Wanted: 200,000 gears a year for the most heavily loaded mesh in a toy robot's gearbox. Each turns at about 920 rpm on a fixed 2 mm steel pin between ribs 7.6 mm apart. A 10-tooth acetal pinion of module 0.5, 11.5 mm to one side, drives it in the space 0.2 to 3.8 mm from the inner rib. On the opposite side, also 11.5 mm away, it turns a 36-tooth acetal wheel that lies 3.8 to 7.4 mm from that rib and takes up to 75 mN·m when the robot is stalled. Both neighbours have 20-degree teeth, thinned by 0.05 mm for play; the pinion's profile is shifted by +0.3 module and the wheel's by -0.3. The box is 20.9 mm high inside, with the pin near its middle, and holds grease.

The centre distances settle the teeth: 36 for the wheel and 10 for the pinion. The wheel is 18.7 mm over its tips and clears the box above and below.

At stall the pinion pushes with 75 / 9 = 8.3 N. Over a 3.6 mm face, with a form factor of 0.25, that is 18 MPa at the roots. I choose PA6 because it is tough under such knocks and both its neighbours are acetal.

The pinion's profile runs the gear's full 7.2 mm. Inside the 3 mm wide wheel it disappears in a 6.6 mm hub, so the torque passes through solid plastic. A 1.2 mm web joins hub and rim. The wheel ends 0.6 mm short of the driven wheel's plane. The bore is 2.16 mm, and the piece is injection moulded with the parting at the wheel's face.

The model, in CadQuery:

```python
"""Second gear. Z = 0 is the wheel's free face, 0.2 mm from the inner rib; Z points to the outer rib."""

import math
import cadquery as cq

MODULE = 0.5
BACKLASH = 0.1
SHIFT = 0.3  # pinions plus, wheels minus
PINION = 10
SECOND = 36
GEAR_PIN = 2.0
INNER_ROW, OUTER_ROW = (15.2, 18.2), (18.8, 22.4)  # the two rows of gears, from the robot's middle; the inner rib ends at 15
GEAR_WEB = 1.2


def involute(teeth):
    """Spur teeth of 20 degrees; the first points along X."""
    shift, angle = SHIFT if teeth == PINION else -SHIFT, math.radians(20)
    pitch = MODULE * teeth / 2
    base, root, tip = pitch * math.cos(angle), pitch + MODULE * (shift - 1.25), pitch + MODULE * (shift + 0.95)
    middle = (base + tip) / 2

    def flank(r, side, k):
        """The point at radius r on one side (-1 or 1) of tooth k."""
        roll = math.acos(min(1, base / r))
        half = (MODULE * (math.pi / 2 + 2 * shift * math.tan(angle)) - BACKLASH / 2) / (2 * pitch)
        half += math.tan(angle) - angle - math.tan(roll) + roll
        turn = 2 * math.pi * k / teeth + side * half
        return r * math.cos(turn), r * math.sin(turn)

    outline = cq.Workplane("XY").moveTo(*flank(base, -1, 0))
    for k in range(teeth):
        outline = (
            outline.threePointArc(flank(middle, -1, k), flank(tip, -1, k))
            .lineTo(*flank(tip, 1, k))
            .threePointArc(flank(middle, 1, k), flank(base, 1, k))
            .lineTo(*flank(root, 1, k))
            .lineTo(*flank(root, -1, k + 1))
            .lineTo(*flank(base, -1, k + 1))
        )
    return outline.close()


def spur_wheel(teeth, row, hub=4.4):
    """A webbed wheel in one of the two rows; Z is the distance from the inner row's face."""
    low, high = (x - INNER_ROW[0] for x in row)
    rim, web = MODULE * teeth / 2 - 2, GEAR_WEB
    depth = (high - low - web) / 2
    wheel = involute(teeth).extrude(high - low).translate((0, 0, low))
    for floor in (low, high - depth):
        wheel = wheel.cut(cq.Workplane("XY", origin=(0, 0, floor)).circle(rim).circle(hub / 2).extrude(depth))
    return wheel


GEAR_LONG = OUTER_ROW[1] - INNER_ROW[0]

result = (
    spur_wheel(SECOND, INNER_ROW, 6.6)
    .union(involute(PINION).extrude(GEAR_LONG))
    .faces(">Z")
    .workplane(origin=(0, 0, 0))
    .hole(GEAR_PIN + 2 * 0.08)
)
```
